The saw door of a forestry head stands off from a rigid end plate, and two of these props keep the distance: one is welded inside the door around its M16 locking bolt, the other inside the saw's box behind the lower hinge. From the end plate's face to the inner face of door and box wall it is 192 mm. A limb can push on the door with 57 kN, half of it on each side, and the bolt adds up to 100 kN when it is tightened; sawdust and oil collect there, and 80 are needed a year.

Without a prop, tightening the long bolt would bend the door inward. A tube round the bolt takes that clamping in pure compression, and the same tube serves behind the hinge. I saw both from S355 tube, 35 mm outside with an 8 mm wall, square at the ends.

The worst sum is 100 kN from the bolt and 28.5 kN from the limb. On 679 mm² that is 189 MPa, about half of the steel's yield, and a tube only 192 mm long won't buckle under it. The 19 mm bore leaves 1.5 mm round the bolt, so the bolt still finds its thread when the door hangs a little off.

The length is the full 192 mm, so the end bears on the plate when the door is shut.

The model, in OpenSCAD:

```openscad
// Door post.

$fn = 96;

MID = -25;  // y of the arms' middle plane; the stations below are measured from it, both ways
END_PLATE = [525, 555];
REAR = MID + END_PLATE[1];
BOX_END = 730;
SKIN = 8;
DOOR_POST = [35, 8, BOX_END - SKIN - REAR];  // tube round the door's bolt, and behind its lower hinge

module tube(d, wall, length) {
    linear_extrude(height = length)
        difference() {
            circle(d = d);
            circle(d = d - 2 * wall);
        }
}

tube(DOOR_POST[0], DOOR_POST[1], DOOR_POST[2]);
```
